The arm of an inspection drone swings on this part, which also holds the two side walls of its bay apart. Datum: the middle of the bay, x across.

- Bay walls: bosses face each other at x ±20. An M3 screw with a nylon locking patch comes through each from outside and reaches 5 mm past its face. The bay is open in front.
- Arm: two plates with flanged plastic bushes of 6 mm bore, each 4 mm long, from x ±15.75 to ±19.75. They turn through 76°, run dry, and see some grit.
- Load: an actuator beside the pivot pushes with up to 200 N, shared by both bushes.
- The part must not turn with the arm.
- It has to come out with hand tools for service.
- Weight matters. 25 a year.

One plain pin serves as both pivot and spacer. It is turned from 7075, 40 mm long, so the two M3 screws draw the bay walls against its ends and keep it from turning. Removing them frees the pivot. The pin is round, and the last screw's locking patch would turn it too, so its middle is held with soft-jawed pliers through the bay's open front.

The diameter is 5.95 mm over the coating, for 0.05 mm of play in the bushes. Each end is threaded 8 mm deep and drilled to 9.5 mm, more than the 5 mm the screw needs.

The bushes run over the threaded ends, so that is the weakest section. Half of 200 N acts 2.25 mm from the wall: 225 N mm on a section modulus of 19 mm³, or 12 MPa. The bush pressure is 100/(6 × 4) = 4 MPa. Aluminium is thus strong enough and lighter than steel, but soft against grit, so the pin is hard anodised, 0.03 mm thick. Half of that grows outward on each side, so the pin is turned to 5.92 mm first, and the threads are plugged in the bath to keep them from tightening. A 0.3 mm chamfer at each end leads it into the bushes.

CAD program (build123d, mm):

```python
"""Shoulder axle: its middle at the origin, its length along Z, which is the brief's x."""

from build123d import *

M3 = 3
M3_DEPTH = 8  # full thread at each end
AXLE_GAP = 40
PIN_D, PIN_PLAY = 6, 0.05
DOWN = (Align.CENTER, Align.CENTER, Align.MAX)
PIN_EDGE, PIN_DRILL = 0.3, M3_DEPTH + 1.5
length = AXLE_GAP

with BuildPart() as pin:
    Cylinder((PIN_D - PIN_PLAY) / 2, length)
    chamfer(pin.edges().filter_by(GeomType.CIRCLE), PIN_EDGE)
    with Locations(Pos(0, 0, length / 2), Rot(180, 0, 0) * Pos(0, 0, length / 2)):
        Cylinder(M3 / 2, M3_DEPTH, align=DOWN, mode=Mode.SUBTRACT)
        Cylinder(M3 / 2 - 0.25, PIN_DRILL, align=DOWN, mode=Mode.SUBTRACT)

result = pin.part
```
